- Fills the front of a toy cooker above the oven door and carries three control knobs.
- Space: 249 mm between two 9 mm uprights, 85 mm from the door opening up to the worktop. The oven shelf, lower down, is screwed to both uprights. The worktop ties them together at the top: it is dowelled to the left one and held to the right one by a screwed cleat.
- Knobs: three in a level row at 80 mm pitch. Each is clamped by a screw to a steel sleeve, 7 mm across and 10 mm long, with a 9 mm washer at the rear. The sleeve turns in this part.
- A felt washer, 14 mm across and 4 mm thick when free, goes between knob and part. Squeezed to 3.5 mm, it holds the knob's setting.
- The right upright can be reached from outside during assembly, the left one cannot. No fixing may show on the front.
- Load: 90 N pull on any knob.
- Indoor, dry; 10,000 a year.

The bought sleeve settles the thickness. A 9 mm board under a 10 mm sleeve leaves the knob 1 mm clear. The felt needs 3.5 mm, so each hole has a front recess 2.5 mm deep and 14.5 mm wide. Every knob then gets the same friction however hard its screw is driven.

The bearing holes are 7.3 mm, which gives the sleeve 0.3 mm of play. The 9 mm washer cannot pass them.

MDF, routed and painted, is strong enough. A 90 N pull at mid-span gives 90 x 249 / 4 = 5,600 N mm. Leaving out the full 14.5 mm recess, the section is 70.5 x 9² / 6 = 952 mm³, so the stress is 5.9 MPa.

Two 4 mm dowel holes in each end locate the board and stop it twisting. One pilot hole in the right end takes a screw through the outer upright, which draws that joint closed and leaves the front clean. The left end has dowels alone; it stays closed because the worktop, directly above, keeps the uprights from spreading.

The part in FreeCAD (millimetres):

```python
"""Fascia."""

import FreeCAD as App
import Part
from FreeCAD import Vector

T = 9
WIDTH = 525
HEIGHT = 380
OPENING = 295  # height of the door openings
PLAY = 0.5
KNOB_PITCH = 80
FASCIA_DOWEL_Z, FASCIA_SCREW_Z = (20, 65), 42
DOWEL_D = 4
DOWEL_EDGE = 15
PILOT3 = 2
LONG_PILOT = 17
SLEEVE_D = 7
SLEEVE_L = 10
FELT_D = 14
FELT_SET = 3.5
WOOD_RUN = 0.3
BAY = (WIDTH - 3 * T) / 2
FASCIA_H = HEIGHT - OPENING
KNOB_GAP = SLEEVE_L - T  # under each knob
FELT_SEAT = FELT_SET - KNOB_GAP  # depth of the felt's recess
PAIR = (-1, 1)
KNOBS = [i * KNOB_PITCH for i in (-1, 0, 1)]


def bore(side, heights, d, depth):
    """Holes into the left (-1) or right (1) end, at mid-thickness."""
    return [
        Part.makeCylinder(
            d / 2, depth, Vector(side * BAY / 2, T / 2, z), Vector(-side, 0, 0)
        )
        for z in heights
    ]


fascia = Part.makeBox(BAY, T, FASCIA_H, Vector(-BAY / 2, 0, 0))
for x in KNOBS:
    pos = Vector(x, 0, FASCIA_H / 2)
    hole = Part.makeCylinder((SLEEVE_D + WOOD_RUN) / 2, T, pos, Vector(0, 1, 0))
    seat = Part.makeCylinder((FELT_D + PLAY) / 2, FELT_SEAT, pos, Vector(0, 1, 0))
    fascia = fascia.cut(hole.fuse(seat))
for i in PAIR:
    fascia = fascia.cut(bore(i, FASCIA_DOWEL_Z, DOWEL_D, DOWEL_EDGE))
fascia = fascia.cut(bore(1, [FASCIA_SCREW_Z], PILOT3, LONG_PILOT))

result = fascia.removeSplitter()
Part.show(result)
```
